- First gear of a solar toy's reduction, fixed on the motor's shaft by the child who builds the kit.
- Datum: the motor's front face. The shaft is 0.8 mm thick and 4.5 mm long; a boss of 2.2 mm stands 0.5 mm high around its root.
- It drives a 30-tooth wheel of module 0.5, 20 degrees, profile shift −0.5, at 9.5 mm centres. The wheel's teeth lie 2.3 to 4.3 mm from the datum, with 0.2 mm of end play either way.
- Ratio: 3.75 to 1.
- A second wheel leaves a radius of 3.3 mm free around the shaft. A stop stands 4.8 mm from the datum.
- Torque is 0.053 mN·m at stall, speed up to 14,000 rpm, without oil.
- 50,000 a year.

A ratio of 3.75 against 30 teeth means 8 teeth. An unshifted 8-tooth pinion would be undercut, so it has a shift of +0.5, which also matches the wheel's −0.5 at 9.5 mm. The tips come to 5.3 mm across and clear the wheel's roots by about 0.2 mm.

It is moulded in acetal, which runs dry at this speed. The tooth force is only 0.053 / 2 = 0.0265 N, so the press fit decides the shape. The bore is 0.9 mm with three flats at 0.36 mm from the centre. Each bites 0.04 mm into the line of the shaft, and the spaces between them give way, so a child can push it on without splitting it. At least 1.1 mm of wall remains under the teeth.

A 5.4 mm collar, 0.8 mm thick, backs the teeth at the motor end, carries the gate and has the bore's lead-in. The teeth are 2.9 mm wide and cover the wheel with its end play.

The part in OpenSCAD (millimetres):

```openscad
/*
Motor pinion.

z = 0 is the collar's face towards the motor, 0.8 mm in front of the motor's front face; z points away from the motor.
*/

$fn = 96;

LEAD = 0.3;  // lead-in chamfers
FINE = 0.5;
FINE_PLAY = 0.06;
SHIFT = 0.5;
PINION_ADDENDUM = 0.8;
PINION_DEDENDUM = 1.35;
MOTOR_Z = 8;
PINION_COLLAR_T = 0.8;
PINION_COLLAR_D = 5.4;
PINION_W = 2.9;
PINION_BORE_D = 0.9;
PINION_FLATS_D = 0.72;
eps = 0.01;

// A step of that length at that angle in a sketch.
function way(angle, length = 1) = length * [cos(angle), sin(angle)];

function degrees(a) = a * 180 / PI;
function involute(a) = degrees(tan(a)) - a;

// Centre of the circle through three points.
function arc_centre(a, b, c) =
    let (u = b - a, v = c - a, d = 2 * (u.x * v.y - u.y * v.x))
    a + [v.y * (u * u) - u.y * (v * v), u.x * (v * v) - v.x * (u * u)] / d;

// Points of the short arc from p[0] through p[1] to p[2].
function arc(p, steps = 12) =
    let (
        m = arc_centre(p[0], p[1], p[2]),
        u = p[0] - m,
        v = p[2] - m,
        from = atan2(u.y, u.x),
        sweep = atan2(u.x * v.y - u.y * v.x, u * v)
    )
    [for (i = [0:steps]) m + way(from + sweep * i / steps, norm(u))];

// Involute teeth of 20 degrees, the first along +x, each thinned by play.
module gear_face(module_size, teeth, play, shift = 0, addendum = 1, dedendum = 1.25) {
    pressure = 20;
    pitch = module_size * teeth / 2;
    base = pitch * cos(pressure);
    tip = pitch + module_size * (addendum + shift);
    root = pitch - module_size * (dedendum - shift);
    function half(r) =
        (90 + degrees(2 * shift * tan(pressure) - play / module_size)) / teeth
        + involute(pressure) - involute(acos(min(base / r, 1)));
    start = base > root + 0.05 ? base : root;
    flank = [start, (start + tip) / 2, tip];
    step = 360 / teeth;

    polygon([
        for (k = [0:teeth - 1])
            let (middle = k * step)
            each concat(
                start > root ? [way(middle - half(start), root)] : [],
                arc([for (r = flank) way(middle - half(r), r)]),
                arc([for (i = [2:-1:0]) way(middle + half(flank[i]), flank[i])]),
                start > root ? [way(middle + half(start), root)] : []
            )
    ]);
}

module pinion_face(teeth) {
    gear_face(FINE, teeth, FINE_PLAY, SHIFT, PINION_ADDENDUM, PINION_DEDENDUM);
}

module pinion() {
    difference() {
        union() {
            cylinder(h = PINION_COLLAR_T, d = PINION_COLLAR_D);
            linear_extrude(PINION_COLLAR_T + PINION_W)
                pinion_face(MOTOR_Z);
        }

        // three flats of the bore bite the shaft
        translate([0, 0, -eps])
            linear_extrude(PINION_COLLAR_T + PINION_W + 2 * eps)
                intersection() {
                    circle(d = PINION_BORE_D);
                    circle(r = PINION_FLATS_D / 2 / cos(60), $fn = 3);
                }

        translate([0, 0, -eps])
            cylinder(
                h = LEAD + eps,
                r1 = (PINION_FLATS_D - 0.1) / 2 + LEAD + eps,
                r2 = (PINION_FLATS_D - 0.1) / 2
            );
    }
}

pinion();
```
